Two of these hold a cabinet door against its rubber seal until vacuum takes over, which makes 6,000 a year. The seal pushes each with up to 13 N. Vacuum then draws the door in 1.4 mm and unloads the catch, and the latch must still stay shut. It is worked by hand, with well under 60 N.

Datum: the flange's front outer corner at the latch's mid-height; x outward, y rearward.

The flange is 4.5 mm thick. It has 3.2 mm holes at x -13, z ±15, for 2.9 x 9.5 mm tapping screws, with seats for sunk heads 2.5 mm deep. Behind each hole a pocket, 27.6 mm high, is open to the side and reaches in to x -25 and back to y 23.

The door's catch is 25 mm long and stands out to x 7.5. Its front face is at y -21.4 when latched, with a 1 mm bead from x 4.2. Ridges 0.9 mm high on its ends crest at x 4.6. They start at y -17.4 when latched, and at y -16 with the door pressed home.

One PP moulding does the whole job, because PP can flex at a thin web for years. The web is 0.4 mm thick and 1.6 mm long. It joins a strip on the cabinet's side to a 50 mm flap, and the piece is moulded with the flap open.

Two 3 mm tongues reach into the pockets behind the flange. Screws from the front bite into bosses on them, so no screw shows at the side.

A slot in the flap drops over the catch, and its far edge takes the seal's push. Once vacuum unloads that edge, two spring fingers at the slot's ends keep the flap shut. They clear the catch by 0.4 mm, so the 0.9 mm ridges bend them 0.5 mm. The fingers are 3 mm wide and 13.3 mm long, with their roots 5.5 mm from the hinge. The flap is folded with the door pressed home, so the ridges bear 16 - 5.5 = 10.5 mm from the roots. The strain is 1.5 x 3 x 0.5 / 10.5² = 2.0%, which PP takes repeatedly.

The model, in build123d:

```python
"""Latch. Strip, two tongues and a slotted flap on a living hinge, as moulded: with the flap open."""

from math import radians, tan
from build123d import *

DRAFT, FINE_DRAFT = 1, 0.6
WIDTH = 360
FLANGE = 4.5
RIB = 3
CELL = 30
BULGE = 6
DOOR_GAP = 1.4  # from the flange when latched; vacuum closes it
CATCH_L = 25
CATCH_FROM = 14
CATCH_TO = 20
LATCH_W = 60
LATCH_T = 4
LATCH_BACK = 27
LATCH_OPEN = 50
FLAP_L, FLAP_T, FLAP_STRAIGHT, WEB_T, WEB_L = 50, 3, 22, 0.4, 1.6
FINGER_FROM, FINGER_TO, FINGER_W, FINGER_PLAY, SLIT, SLOT_LEAD = 5.5, 18.8, 3, 0.4, 1.2, 1.5  # the slot's ends are spring fingers that snap behind the nubs
SCREW_X = 167
SCREW_PILOT = 2.3
TONGUE_W, TONGUE_L, TONGUE_BOSS_D, TONGUE_BOSS_H = 24, 22, 7, 9.5
X0 = (Align.MIN, Align.CENTER)
ALONG_Y = Rot(-90, 0, 0)  # turns a piece's z to y


def rise(length, angle):
    return length * tan(radians(angle))


def drafted(outline, plane, height, draft=DRAFT):
    """An outline raised from a plane, with draft."""
    with BuildPart() as prism:
        with BuildSketch():
            add(outline.sketch)
        extrude(amount=height, taper=draft)
    return prism.part.moved(plane.location)


def turned(points):
    """A solid of revolution about z from its half section (radius, z)."""
    with BuildPart() as solid:
        with BuildSketch(Plane.XZ):
            Polygon(*points, align=None)
        revolve(axis=Axis.Z)
    return solid.part


FLAP = Pos(LATCH_T - WEB_T / 2, 0) * Rot(0, 0, LATCH_OPEN - 90)  # x along the open flap, y out of its outer face
SLOT_FROM, SLOT_TO, SLOT_L = CATCH_FROM - 1, CATCH_TO + DOOR_GAP + 0.1, CATCH_L + 2 * (FINGER_PLAY + FINGER_W + SLIT)
TONGUE_Y = FLANGE + rise(BULGE, FINE_DRAFT)


def on_flap(along, out):
    """A point of the open flap's section, in the latch's x and y."""
    return tuple((FLAP * Pos(along, out)).position)[:2]


def pilot_hole(length):
    """A cored hole for a tapping screw, widening along z."""
    return turned([(0, 0), (SCREW_PILOT / 2 - 0.05, 0), (SCREW_PILOT / 2 - 0.05 + rise(length, FINE_DRAFT), length), (0, length)])


face, web, half = WEB_T / 2, WEB_L / 2, LATCH_W / 2
with BuildSketch() as slot:
    with Locations((SLOT_FROM, 0)):
        Rectangle(SLOT_TO - SLOT_FROM, SLOT_L, align=X0)
    with Locations((FINGER_FROM, 0)), GridLocations(0, SLOT_L - 2 * SLIT - FINGER_W, 1, 2):
        Rectangle(FINGER_TO - FINGER_FROM, FINGER_W + 2 * SLIT, align=X0)
        Rectangle(FINGER_TO - FINGER_FROM, FINGER_W, align=X0, mode=Mode.SUBTRACT)
with BuildPart() as flap:
    with BuildSketch():
        Polygon((-web, face), (-web, -face), (web, -face), (web + FLAP_T, face - FLAP_T), (FLAP_L + 1, face - FLAP_T), (FLAP_L + 1, face), align=None)
    extrude(amount=half, both=True)
    with BuildSketch(Plane.XZ):
        with BuildLine():
            Polyline((FLAP_STRAIGHT, half - 0.5), (web, half), (-web, half), (-web, -half), (web, -half), (FLAP_STRAIGHT, 0.5 - half))
            EllipticalCenterArc((FLAP_STRAIGHT, 0), FLAP_L - FLAP_STRAIGHT, half - 0.5, start_angle=-90, arc_size=180)
        make_face()
    extrude(amount=LATCH_T, both=True, mode=Mode.INTERSECT)
    add(drafted(slot, Plane((0, face - FLAP_T, 0), x_dir=(1, 0, 0), z_dir=(0, 1, 0)), LATCH_T), mode=Mode.SUBTRACT)
    with BuildSketch():  # lead-in for the catch
        Polygon((FINGER_TO, face), (FINGER_TO, face - FLAP_T), (SLOT_TO + SLOT_LEAD, face - FLAP_T), (SLOT_TO, face - 1), (SLOT_TO, face), align=None)
    extrude(amount=SLOT_L / 2, both=True, mode=Mode.SUBTRACT)
with BuildPart() as latch:
    with BuildSketch():
        Polygon((0, TONGUE_Y), (0.1, 2), on_flap(-web, -face), on_flap(-web, face), (FLAP_T, LATCH_BACK), (0.3, LATCH_BACK), align=None)
    extrude(amount=half, both=True)
    with BuildSketch(Plane.YZ):
        Polygon((0, -half), (TONGUE_Y, -half), (LATCH_BACK, 0.5 - half), (LATCH_BACK, half - 0.5), (TONGUE_Y, half), (0, half), align=None)
    extrude(amount=LATCH_T, mode=Mode.INTERSECT)
    add(flap.part.moved(FLAP))
    with BuildSketch(Plane.XY.offset(CELL / 2), Plane.XY.offset(-CELL / 2)):  # tongues bear on the flange's drafted back
        Polygon((1, TONGUE_Y), (1, TONGUE_Y + RIB), (-TONGUE_L, TONGUE_Y + RIB), (-TONGUE_L, TONGUE_Y + rise(TONGUE_L, FINE_DRAFT)), (0, TONGUE_Y), align=None)
    extrude(amount=TONGUE_W / 2, both=True)
    with Locations([Pos(SCREW_X - WIDTH / 2, TONGUE_Y, z) * ALONG_Y for z in (CELL / 2, -CELL / 2)]):
        add(turned([(0, 1), (TONGUE_BOSS_D / 2, 1), (TONGUE_BOSS_D / 2 - 0.2, TONGUE_BOSS_H), (0, TONGUE_BOSS_H)]))
        add(pilot_hole(TONGUE_BOSS_H), mode=Mode.SUBTRACT)

result = latch.part
```
